We need a deck to carry a quadcopter's electronics over its battery. Datum: rotor centre at the craft's underside, X forward, mm. The deck's underside lies at Z 35.8, close over the pack, on six posts with M3 screws at (±29.7, ±29.7) and (-72.4, ±29). A power board goes on top with its underside at Z 40.8, M3 threads on a 30.5 square and air beneath. A 26 mm square GPS is taped on at X 68, a 28 x 13 receiver at (-54, -22), and a 30 x 16 video transmitter, giving off 2 W, at (-64, -4). Two XT60 sockets, 15.6 x 8.2, face aft with their mouths at (-118, -3.5) and (-110, 14.1); a plug goes in with 40 N. A 3 mm whip aerial stands at (-112.8, -17, 38.2), leaning aft 28.5 degrees. Its 1.1 mm lead comes with the plug fitted. The arms' wires rise past both sides of the deck to the power board, between X -18 and 18 and beyond Y ±25.5. The deck also keeps the battery strap's eyes on two pegs, 9 x 5 mm, at (-58, ±29.2), whose tops are at Z 35.5. A canopy's visor covers the tail as far as X -120, with its underside at Z 45.6 over the whip's foot and 47 over the sockets. Build rate: 50 a year.

The transmitter's heat decides for ABS. The deck prints flat, with all its features standing up from a 1.6 mm plate, so the side toward the pack stays smooth.

Four posts, 8 mm across and 3.4 mm high, hold inserts for the power board. An opening of 20.5 x 30.5 mm between them lets air under it. The tail reaches 48 mm behind the last screws, so it has ribs 2 mm thick and up to 7 mm high.

Each XT60 socket slides in, leads first, against a 1.4 mm shoulder that takes the plug's push. Epoxy fills the seat, the socket's recess and a window below it, which keys the socket against the pull.

The whip can't be threaded through a plain hole, because its lead already has a plug. I use a slit clamp: the lead is laid into a 1.6 mm slit from above, the tube stands on a shoulder in the bore, and a small screw draws the slit shut. This screw's pilot hole is 8.2 mm deep, measured from under the screw's head: that takes an 8 mm screw and leaves 0.65 mm of wall to the seat of the socket at (-118, -3.5). A hole 10 mm deep would break 1.15 mm into that seat, and epoxy could run into it.

The part in CadQuery (millimetres):

```python
"""Deck."""

import math
import cadquery as cq

M3_CLEAR = 3.4
M2_CLEAR = 2.4
M3_INSERT_D = 4
M3_BOSS_D = 8
M2_PILOT = 1.6
GLUE_GAP = 0.15
LEAD_IN = 0.4
FLOOR = 1.4  # the frame's floor, on which the pack's foam pad lies
SPOT_D = 4.6
ROOT_SCREW_R = 42
PACK_TALLEST = 33
FOAM_T = 1
BATTERY_Z = FLOOR + FOAM_T
WALL = 1.6
DECK_UNDER = BATTERY_Z + PACK_TALLEST + 0.4
ROOT_POST = ROOT_SCREW_R * math.cos(math.radians(45))
TAIL_POST_X = -72.4
TAIL_POST_Y = 29
DECK_T = 1.6
DECK_TOP = DECK_UNDER + DECK_T
DECK_SIDE = [(82, 14), (46, 14), (33.5, 25), (33.5, 33.2), (21, 33.2), (21, 22.5), (-21, 22.5), (-21, 33.2), (-33.5, 33.2), (-38, 30), (-66, 30), (-69, 33), (-77, 33)]
XT_MOUTHS = [(-118, -3.5), (-110, 14.1)]  # the pack's socket, whose plug stands clear behind the visor, and the spare
XT_FLOOR, XT_WALL, XT_CHEEK_H, XT_LIP = 0.8, 1.4, 6, 1
TONGUE_YS, RIB_T = (-12.5, -21.5), 2  # the edges of the tongue that carries the whip, each with a rib
DECK_LEFT_Y = 23.4
DECK_TAIL = [(-84, DECK_LEFT_Y), (XT_MOUTHS[1][0], DECK_LEFT_Y), (XT_MOUTHS[1][0], 0), (-115.5, 0), (-115.5, TONGUE_YS[1]), (-100, TONGUE_YS[1])]
TAIL_RIBS = {  # the middle of each rib, and its side view
    DECK_LEFT_Y - RIB_T / 2: [(-93, 0), (-93, 6), (-86, 6), (-76, 2.4), (-51, 0)],
    TONGUE_YS[0] - RIB_T / 2: [(-111, 0), (-111, 7), (-64, 7), (-23, 0)],
    TONGUE_YS[1] + RIB_T / 2: [(-111, 0), (-111, 7), (-84, 7), (-69, 4), (-69, 0)],
}
DECK_SCREWS = [(x * ROOT_POST, y * ROOT_POST) for x, y in ((1, -1), (1, 1), (-1, 1), (-1, -1))]
TAIL_SCREWS = [(TAIL_POST_X, s * TAIL_POST_Y) for s in (1, -1)]
STACK_PITCH, STACK_POST_H = 30.5, 3.4  # the standard M3 square of flight boards
STACK_HOLES = [(x * STACK_PITCH / 2, y * STACK_PITCH / 2) for x in (1, -1) for y in (1, -1)]
POWER_Z = DECK_TOP + STACK_POST_H
POWER_REST = (-37, 16)
GPS_W, GPS_X = 26, 68
MAIN_D = 4
XT_W = 15.6
XT_H = 8.2
XT_BEVEL = 2.4
XT_PINS = 7.2
XT_GRIP = 8.5
XT_NOSE = 7.4
WHIP_D, WHIP_L, WHIP_LEAN, WHIP_FOOT = 3, 110.6, 28.5, (-112.8, -17, 38.2)
WHIP_BOSS_D, WHIP_BOSS_TOP, WHIP_SLIT, WHIP_SLIT_END = 7, 44.6, 1.6, -94  # a slit clamp under the visor
CLAMP_X, CLAMP_Z, CLAMP_SINK = -109.5, 41.4, 1.2  # its screw


def xt_section(less, x=0):
    """The XT60's outline, keyed by two bevelled corners on the side of its minus."""
    w, h, bevel = XT_W / 2 - less, XT_H / 2 - less, XT_BEVEL - 0.6 * less
    return (
        cq.Workplane("YZ", origin=(x, 0, 0))
        .polyline([(w, -h), (w, h), (bevel - w, h), (-w, h - bevel), (-w, bevel - h), (bevel - w, -h)])
        .close()
    )


def socket_holder():
    """The holder of an XT60 socket, and the room in it. The socket is pushed in, leads first, against a shoulder that takes the plug's push;
    epoxy fills the seat, the socket's recess and the window under it, and so keys it against the pull."""
    length, low = XT_GRIP + XT_NOSE, XT_H / 2 + GLUE_GAP + XT_FLOOR
    holder = (
        cq.Workplane("XY", origin=(0, 0, -low))
        .box(length + XT_WALL, XT_W + 2 * (GLUE_GAP + XT_WALL), XT_CHEEK_H, centered=(False, True, False))
        .union(xt_section(-GLUE_GAP - XT_WALL, XT_NOSE).extrude(XT_GRIP + XT_WALL))
    )
    # open above, between two lips that hold the socket down
    left, right = XT_W / 2 + GLUE_GAP, XT_BEVEL - XT_W / 2
    opening = (
        cq.Workplane("YZ", origin=(0, 0, XT_H / 2 + GLUE_GAP))
        .polyline([(right, 0), (left, 0), (left - XT_LIP, XT_LIP), (left - XT_LIP, XT_WALL), (right, XT_WALL)])
        .close()
        .extrude(length)
    )
    leads = cq.Workplane("YZ", origin=(length, 0, 0)).slot2D(XT_PINS + MAIN_D + 1.6, MAIN_D + 1.6).extrude(XT_WALL)
    window = cq.Workplane("XY", origin=(XT_NOSE + XT_GRIP / 2, 0, -XT_H)).box(4, 8, XT_H, centered=(True, True, False))
    room = xt_section(-GLUE_GAP).extrude(length).union(opening).union(leads).union(window)
    return holder, room


WHIP = cq.Plane(cq.Location(WHIP_FOOT, (0, 1, 0), -WHIP_LEAN))
CLAMP_SCREW = (CLAMP_X, TONGUE_YS[1] + CLAMP_SINK, CLAMP_Z)
XT_Z = DECK_UNDER + XT_FLOOR + GLUE_GAP + XT_H / 2

outline = [*DECK_SIDE, *DECK_TAIL, *[(x, -y) for x, y in DECK_SIDE[::-1]]]
plan = cq.Sketch().polygon([*outline, outline[0]]).vertices().fillet(2.5)
deck = cq.Workplane("XY", origin=(0, 0, DECK_UNDER)).placeSketch(plan).extrude(DECK_T)

# lets air under the power board
for x, length, width in ((0, STACK_PITCH - 10, STACK_PITCH), (STACK_PITCH + 4, 20, 18)):
    deck = deck.cut(
        cq.Workplane("XY", origin=(x, 0, DECK_UNDER)).rect(length, width).extrude(DECK_T).edges("|Z").fillet(4)
    )
deck = deck.cut(
    cq.Workplane("XY", origin=(0, 0, DECK_UNDER))
    .pushPoints(DECK_SCREWS + TAIL_SCREWS)
    .circle(M3_CLEAR / 2)
    .extrude(DECK_T)
)

deck = (
    deck.union(
        cq.Workplane("XY", origin=(0, 0, DECK_TOP)).pushPoints(STACK_HOLES).circle(M3_BOSS_D / 2).extrude(STACK_POST_H)
    )
    .copyWorkplane(cq.Workplane("XY", origin=(0, 0, POWER_Z)))
    .pushPoints(STACK_HOLES)
    .cskHole(M3_INSERT_D, M3_INSERT_D + 2 * LEAD_IN, 82, STACK_POST_H + DECK_T)
)

# ribs on the deck's overhang, behind the GPS
deck = deck.union(
    cq.Workplane("XY", origin=(STACK_PITCH / 2 + 3, 0, DECK_TOP))
    .pushPoints([(0, 12.5), (0, -12.5)])
    .box(GPS_X - GPS_W / 2 - STACK_PITCH / 2 - 4, WALL, 2.4, centered=(False, True, False))
)

# under the power board's tail
deck = deck.union(cq.Workplane("XY", origin=(*POWER_REST, DECK_TOP)).circle(2).extrude(STACK_POST_H))

for y, rib in TAIL_RIBS.items():
    deck = deck.union(
        cq.Workplane("XZ", origin=(0, y, DECK_TOP)).polyline(rib).close().extrude(RIB_T / 2, both=True)
    )

# The whip's clamp: the coax is laid into the slit from above, the tube is stood on the bore's shoulder, and the screw draws the slit shut
beyond = cq.Workplane("XY").box(300, 100, 50, centered=(True, True, False))
deck = (
    deck.union(cq.Workplane(WHIP).circle(WHIP_BOSS_D / 2).extrude(12, both=True))
    .union(
        cq.Workplane("XY", origin=(WHIP_FOOT[0] - 2, WHIP_FOOT[1], DECK_UNDER)).box(
            CLAMP_X - WHIP_FOOT[0] + 6,
            TONGUE_YS[0] - TONGUE_YS[1],
            WHIP_BOSS_TOP - DECK_UNDER,
            centered=(False, True, False),
        )
    )
    .cut(beyond.translate((0, 0, WHIP_BOSS_TOP)))
)

holder, room = socket_holder()
pack_mouth, spare_mouth = [(*mouth, XT_Z) for mouth in XT_MOUTHS]
deck = (
    deck.union(holder.translate(pack_mouth))
    .union(holder.mirror("XZ").translate(spare_mouth))
    .cut(room.translate(pack_mouth))
    .cut(room.mirror("XZ").translate(spare_mouth))
)

flare_h = 4 * LEAD_IN + 1
flare_z = (WHIP_BOSS_TOP - WHIP_FOOT[2]) / math.cos(math.radians(WHIP_LEAN)) - flare_h / 2
flare = cq.Solid.makeCone(
    WHIP_D / 2, WHIP_D / 2 + 2 * LEAD_IN, flare_h, WHIP.toWorldCoords((0, 0, flare_z)), WHIP.zDir
)
deck = deck.cut(cq.Workplane(WHIP).circle(WHIP_D / 2).extrude(WHIP_L)).cut(cq.Workplane(obj=flare))

back = [WHIP.toWorldCoords((-WHIP_SLIT / 2, 0, z)).toTuple()[::2] for z in (12, -4)]
deck = deck.cut(
    cq.Workplane("XZ", origin=(0, WHIP_FOOT[1], 0))
    .polyline([*back, *[(WHIP_SLIT_END, z) for _, z in back[::-1]]])
    .close()
    .extrude(WHIP_SLIT / 2, both=True)
)

screw = cq.Workplane("XZ", origin=CLAMP_SCREW)
deck = (
    deck.cut(screw.circle(SPOT_D / 2).extrude(2 * CLAMP_SINK))
    .cut(screw.circle(M2_CLEAR / 2).extrude(-(WHIP_FOOT[1] - TONGUE_YS[1] - CLAMP_SINK)))
    .cut(screw.circle(M2_PILOT / 2).extrude(-8.2))  # ends short of the socket's seat, whose epoxy would run into it
    .cut(beyond.translate((0, 0, DECK_UNDER - 50)))
)

result = deck
```
